- 400 a year, two for each welding robot.
- Closes a service hatch in the robot's cast base. Behind it lie a cable loop and a stop that is inspected after a crash.
- Datum: the middle of the four screw threads, on the flat upright seat.
- The windows differ: one is 84 wide and 88 high, centred; the other is 84 wide and runs from 4 below the middle to 44 above. One cover has to serve both.
- M4 threads at ±49 across and ±47 up.
- The seat is 112.4 mm wide at its narrow upper end, and reaches 57 below the middle and 55 above.
- No load beyond a knock from a boot or a dropped tool. Spatter and grinding dust must stay out, and no screw head may stand proud.

One flat cover fits both hatches if it is sized for the taller window and the common screw pattern. It measures 112 by 108 mm, which leaves 7 mm from each screw to the edges and stays on the seat. It overlaps the larger window by 14 mm at the sides and 10 mm at top and bottom, enough for a bead of liquid gasket.

The sheet is 5052 aluminium, 3 mm thick. An M4 countersink goes 2.2 mm deep, so the heads lie flush and the hole keeps a short straight edge. In 2 mm sheet the countersink would break through.

Laser cutting needs no tool and gives the 6 mm corners for nothing. The cover is then countersunk, tumbled to take off the sharp edge, and powder coated.

The part in build123d (millimetres):

```python
"""Base cover."""

import math
from collections import namedtuple
from build123d import *

BASE_COVER = (112, 108, 3)
PITCH = {3: 0.5, 4: 0.7, 5: 0.8, 6: 1, 8: 1.25, 10: 1.5, 12: 1.75, 14: 2, 16: 2, 24: 3}
CLEARANCE = {3: 3.4, 4: 4.5, 5: 5.5, 6: 6.6, 8: 9, 10: 11, 14: 15.5, 16: 18}
CUT = Mode.SUBTRACT
Holes = namedtuple("Holes", "kind face points d depth through top_d top_depth")


def level(z):
    """A face that looks up, at that height."""
    return Pos(0, 0, z)


def grid(xs, ys):
    return [(x, y) for x in xs for y in ys]


def countersunk(face, points, m, depth):
    return Holes("sink", face, points, CLEARANCE[m], depth, True, 2.24 * m, 0)


def spun(profile):
    """A solid of revolution about z through the points (r, z)."""
    return Solid.revolve(Face(Wire.make_polygon([(r, 0, z) for r, z in profile])), 360, Axis.Z)


def drill(*groups):
    for h in groups:
        r, top = h.d / 2, h.top_d / 2
        mouth = [(top, 3), (top, -h.top_depth), (r, -h.top_depth)] if h.top_depth else [(top, 0), (r, r - top)] if top else [(r, 0)]
        end = [(r, -h.depth), (0, -h.depth)]
        if h.kind in ("tap", "ream") and not h.through:  # the drill goes on past the tap or reamer
            core, more = (r - PITCH[h.d] / 2, 2 * PITCH[h.d]) if h.kind == "tap" else (r, 1)
            end = [(r, -h.depth), (core, -h.depth)] * (core < r) + [(core, -h.depth - more), (0, -h.depth - more - core * math.tan(math.radians(20)))]
        tool = spun([(0, mouth[0][1]), *mouth, *end])
        add([h.face * Pos(x, y) * tool for x, y in h.points], mode=CUT)


BASE_COVER_HOLES = countersunk(level(BASE_COVER[2]), grid(*[(7 - side / 2, side / 2 - 7) for side in BASE_COVER[:2]]), 4, BASE_COVER[2])


def flat_plate(size, corner, *holes):
    with BuildPart() as plate:
        with BuildSketch():
            RectangleRounded(size[0], size[1], corner)
        extrude(amount=size[2])
        drill(*holes)
    return plate.part


result = flat_plate(BASE_COVER, 6, BASE_COVER_HOLES)
```
